- Removable back of a robot waitress's torso, and the staff's control panel.
- Datum: column axis, centreline, floor. It meets the front half 20 mm behind the axis, and runs from the skirt (890 mm) to the collar (1,354 mm).
- Touch screen: 192 x 120 mm bezel outside, 165 x 101 mm body through the wall, screws 180 x 96 mm apart.
- Stop button for a 22 mm hole and power button for a 19 mm one; the stop must work with a slap.
- Loudspeaker, 52 mm, screws 42 mm apart, playing outward.
- Frame threads: M4 at 1,109 mm height, 58 mm each side, on tabs 130 mm behind the axis; three M4 at 930 mm, dead behind and to both sides.
- Neck: two 2.9 mm screws at 1,347 mm, 30 degrees either side of the back, measured round a point 20 mm behind the axis.
- Controls between 1.0 and 1.3 m high.
- 150 a year.

Bezel, buttons and speaker all want a flat seat, but a torso is round. So the shell is formed flat between the shoulder blades, 133 mm behind the axis. With a 3 mm wall its inside then lies on the frame's tabs at 130 mm.

ABS, vacuum-formed on one tool, suits the volume. Every opening lies in the flat or is a plain screw hole, so a router and a drill finish it.

The screen is centred at 1,180 mm. The speaker sits below it at 1,078 mm behind 37 holes of 3.4 mm, with the stop button 58 mm to one side and the power button 58 mm to the other. Each button is then only 31 mm under a frame screw, so a slap on the stop goes mostly into the frame.

Seven screws hold the back, at chest, waist and collar. It comes off in one piece with all its controls.

The model, in CadQuery:

```python
"""Torso back."""

import math
import cadquery as cq

WALL = 3
SEAM = 0.09  # each half stops this short of its parting, which leaves a gap of 0.18 mm
DRAFT = 2  # the sides of each half lean in from its parting by this angle
SPINE = 20  # x of the parting of skirt, torso and head, which shows as a fine seam
WAIST_Z = 890
COLLAR_Z = 1354
TORSO = ((880, -109, 128, 138, 2.5), (930, -106, 127, 139, 2.6), (985, -112, 129, 144, 2.8), (1040, -133, 137, 152, 3.1),
         (1090, -161, 142, 158, 3.3), (1145, -179, 146, 162, 3.4), (1200, -158, 146, 163, 3.4), (1245, -114, 141, 163, 3.2),
         (1285, -80, 124, 161, 2.8), (1309, -64, 105, 151, 2.5), (1321, -58, 93, 130, 2.3), (1327, -55, 86, 98, 2.1),
         (1335, -53, 82, 72, 2), (1349, -52, 80, 60, 2), (1364, -52, 80, 58, 2))
RELIEF, RELIEF_SLOPE = 3, 28
PINAFORE = ((968, 0), (968, 18), (968, 34), (970, 45), (984, 51), (1020, 52), (1090, 52), (1160, 52), (1225, 52), (1275, 53), (1303, 58), (1315, 70), (1319, 90),
            (1315, 113), (1302, 129), (1270, 138), (1225, 140), (1165, 140), (1090, 139), (1020, 137), (984, 137), (970, 143), (968, 153), (968, 166), (968, 180))
BACK_X = 133  # flat between the shoulder blades
COLLAR_SCREW_Z, COLLAR_ANGLES = 1347, (-30, 30)
WAIST_SCREW_Z = 930
WAIST_ANGLES = (-55, 0, 55)
CHEST_SCREW_Z = 1109
SCREEN_CUT = (166, 102, 8)
SCREEN_SCREWS = (180, 96)
SCREEN_Z = 1180
SWITCH_Z = 1078
SWITCH_Y = 58
GRILLE_PITCH = 6.5
CLEAR = {3: 3.4, 4: 4.5, 5: 5.5, 6: 6.6}  # ISO 273 clearance holes
SIDES = (-1, 1)
SPEAKER_PITCH = 42  # between the screw holes, both ways
STOP_D = 22  # threaded body in the hole
POWER_BARREL = 19  # barrel thread, major diameter


def through(rows):
    """A function of 0..1 that runs smoothly through the rows."""
    steps = [math.hypot(b[0] - a[0], max(abs(v - u) for u, v in zip(a[1:4], b[1:4]))) for a, b in zip(rows, rows[1:])]
    rates = [[(v - u) / h for u, v in zip(a, b)] for a, b, h in zip(rows, rows[1:], steps)]
    slopes = [*rates, rates[-1]]
    for _ in range(30):
        for k, (g, h) in enumerate(zip(steps, steps[1:]), 1):
            slopes[k] = [(3 * (h * p + g * q) - h * a - g * b) / (2 * (g + h)) for p, q, a, b in zip(rates[k - 1], rates[k], slopes[k - 1], slopes[k + 1])]
        for end, beside in ((0, 1), (-1, -2)):
            slopes[end] = [(3 * p - a) / 2 for p, a in zip(rates[end], slopes[beside])]
    run = [0]
    for h in steps:
        run.append(run[-1] + h)

    def row(f):
        k = min(max(sum(r <= f * run[-1] for r in run) - 1, 0), len(steps) - 1)
        t, h = (f * run[-1] - run[k]) / steps[k], steps[k]
        return [(1 + 2 * t) * (1 - t) ** 2 * a + t * (1 - t) ** 2 * h * p + t * t * (3 - 2 * t) * b + t * t * (t - 1) * h * q
                for a, b, p, q in zip(rows[k], rows[k + 1], slopes[k], slopes[k + 1])]
    return row


torso_row = through(TORSO)


def outer(f, a, side=0):
    """The point of the surface at (0..1 up, angle round from the back). Sections are widest at the parting."""
    z, front, back, half, n = torso_row(f)
    c, s = math.cos(a), math.sin(a)
    r = (abs(c) ** n + abs(s) ** n) ** (-1 / n)
    x = r * c * (back - SPINE if c > 0 else SPINE - front)
    lean = (side * x or abs(x)) * math.tan(math.radians(DRAFT))
    return cq.Vector(SPINE + x, r * s * (half - lean), z)


def skin(f, a, depth=0, side=0, e=1e-4):
    """The point at (0..1 up, angle round from the back), a depth under the surface."""
    on = outer(f, a, side)
    if not depth:
        return on
    around = outer(f, a + e, side) - outer(f, a - e, side)
    up = outer(f + e, a, side) - outer(f - e, a, side)
    return on - around.cross(up).normalized() * depth


def level(z):
    """How far up the rows, 0..1, that height lies."""
    low, high = 0, 1
    for _ in range(30):
        f = (low + high) / 2
        low, high = (f, high) if outer(f, 0).z < z else (low, f)
    return f


def seat(z, degrees, depth=0):
    """The tangent plane of a shell at that height and angle: z points out, x is level and y points up."""
    on, under, deep = (skin(level(z), math.radians(degrees), d) for d in (0, 1, depth))
    return cq.Plane(deep, cq.Vector(0, 0, 1).cross(on - under), on - under)


def half_skin(depth):
    """The back of the torso's surface, a depth under the outside. It runs a little past the parting."""
    levels, around, past, sections = 40, 22, 4, []
    for i in range(levels + 1):
        f = i / levels
        sweep_angle = math.pi + 2 * math.asin(past / abs(skin(f, math.pi, depth, 1).x - SPINE))
        points = [skin(f, sweep_angle * (k / around - 0.5), depth, 1) for k in range(around + 1)]
        z = sum(p.z for p in points) / len(points)
        points = [cq.Vector(p.x if 0 < k < around else SPINE - past, p.y, p.z if 0 < i < levels else z) for k, p in enumerate(points)]
        sections.append(cq.Wire.assembleEdges([cq.Edge.makeSpline(points, parameters=list(range(around + 1)))]))
    return cq.Workplane(obj=cq.Solid.makeLoft(sections)).faces("%BSPLINE").val()


def bevel(depth):
    """The sloping band that leads up to the raised panel, which lies below the edge."""
    left = [(level(z), math.radians(a)) for z, a in PINAFORE]
    knots = left + [(f, 2 * math.pi - a) for f, a in left[-2:0:-1]]
    knot = lambda k: (knots[k % len(knots)][0], knots[k % len(knots)][1] + 2 * math.pi * (k // len(knots)))
    between = lambda k: [(9 * (b + c) - a - d) / 16 for a, b, c, d in zip(*map(knot, range(k - 1, k + 3)))]
    line = [(skin(*p), skin(*p, 1), p[1]) for k in range(-len(left), len(knots)) for p in (knot(k), between(k))]
    slope, rungs = math.radians(RELIEF_SLOPE), []
    for before, (on, under, a), after in zip(line, line[1:], line[2:]):
        if abs(a) < math.radians(115):
            out = on - under
            across = out.cross(before[0] - after[0]).normalized()
            rungs.append([on + out * (rise - depth) + across * (rise / math.tan(slope) + depth * math.tan(slope / 2)) for rise in (-2, RELIEF + 1.5)])
    inner_rim, outer_rim = (cq.Edge.makeSpline(list(rim)) for rim in zip(*rungs))
    return cq.Face.makeRuledSurface(inner_rim, outer_rim)


def beyond(low, high, gap=SEAM):
    """The room behind the body's parting, between two heights."""
    return cq.Solid.makeBox(800, 1200, high - low, cq.Vector(SPINE + gap, -600, low))


def half_body(depth=0):
    """The solid back of the torso, with its raised panel, shrunk by depth all round."""
    block = beyond(TORSO[0][0] + 4, TORSO[-1][0] - 4, -2)
    skins = cq.Compound.makeCompound([half_skin(depth), half_skin(depth - RELIEF)])
    layer, core, _ = sorted(block.split(skins).Solids(), key=lambda s: s.Volume())
    parts = cq.Compound.makeCompound([layer, core]).split(bevel(depth))
    *layers, core = sorted(parts.Solids(), key=lambda s: s.Volume())
    panel = min(layers, key=lambda s: sum(v.Z for v in s.Vertices()) / len(s.Vertices()))

    # join the panel to the core by leaving out the faces between them
    core, panel = (max((shell.Faces() for shell in s.Shells()), key=len) for s in (core, panel))
    faces = [f for f in core if not any(f.isSame(g) for g in panel)]
    faces += [f for f in panel if not any(f.isSame(g) for g in core)]
    solid = cq.Solid.makeSolid(cq.Shell.makeShell(faces)).fix()

    behind = cq.Solid.makeBox(800, 1200, 800, cq.Vector(BACK_X - depth, -600, 700))
    return cq.Workplane(obj=solid).cut(cq.Workplane(obj=behind))


def grid(x, y, at=(0, 0)):
    """The corners of a rectangle."""
    return [(at[0] + i * x / 2, at[1] + j * y / 2) for i in (-1, 1) for j in (-1, 1)]


CHEST_SCREWS = [(side * SWITCH_Y, CHEST_SCREW_Z) for side in SIDES]


def grille():
    return [(0, 0)] + [(k * GRILLE_PITCH * math.cos(a), k * GRILLE_PITCH * math.sin(a)) for k in (1, 2, 3) for a in (i * math.pi / (3 * k) for i in range(6 * k))]


def back_holes():
    """Diameter and places (y, z) of the round holes in the flat of the back."""
    small = grid(*SCREEN_SCREWS, (0, SCREEN_Z)) + grid(SPEAKER_PITCH, SPEAKER_PITCH, (0, SWITCH_Z)) + [(y, SWITCH_Z + z) for y, z in grille()]
    return [(STOP_D + 0.5, [(SWITCH_Y, SWITCH_Z)]), (POWER_BARREL + 0.5, [(-SWITCH_Y, SWITCH_Z)]), (CLEAR[3], small), (CLEAR[4], CHEST_SCREWS)]


torso = half_body().intersect(cq.Workplane(obj=beyond(WAIST_Z, COLLAR_Z - SEAM))).cut(half_body(WALL))

for angle in WAIST_ANGLES:
    torso = torso.cut(cq.Workplane(seat(WAIST_SCREW_Z, angle, -RELIEF - WALL)).circle(CLEAR[4] / 2).extrude(-3 * WALL))
for angle in COLLAR_ANGLES:
    torso = torso.cut(cq.Workplane(seat(COLLAR_SCREW_Z, angle, -0.2)).circle(CLEAR[3] / 2).extrude(-2 * WALL))

width, height, corner = SCREEN_CUT
torso = torso.cut(cq.Workplane("YZ", origin=(BACK_X, 0, SCREEN_Z)).box(width, height, 4 * WALL).edges("|X").fillet(corner))
for d, places in back_holes():
    torso = torso.cut(cq.Workplane("YZ", origin=(BACK_X, 0, 0)).pushPoints(places).circle(d / 2).extrude(2 * WALL, both=True))

result = torso
```
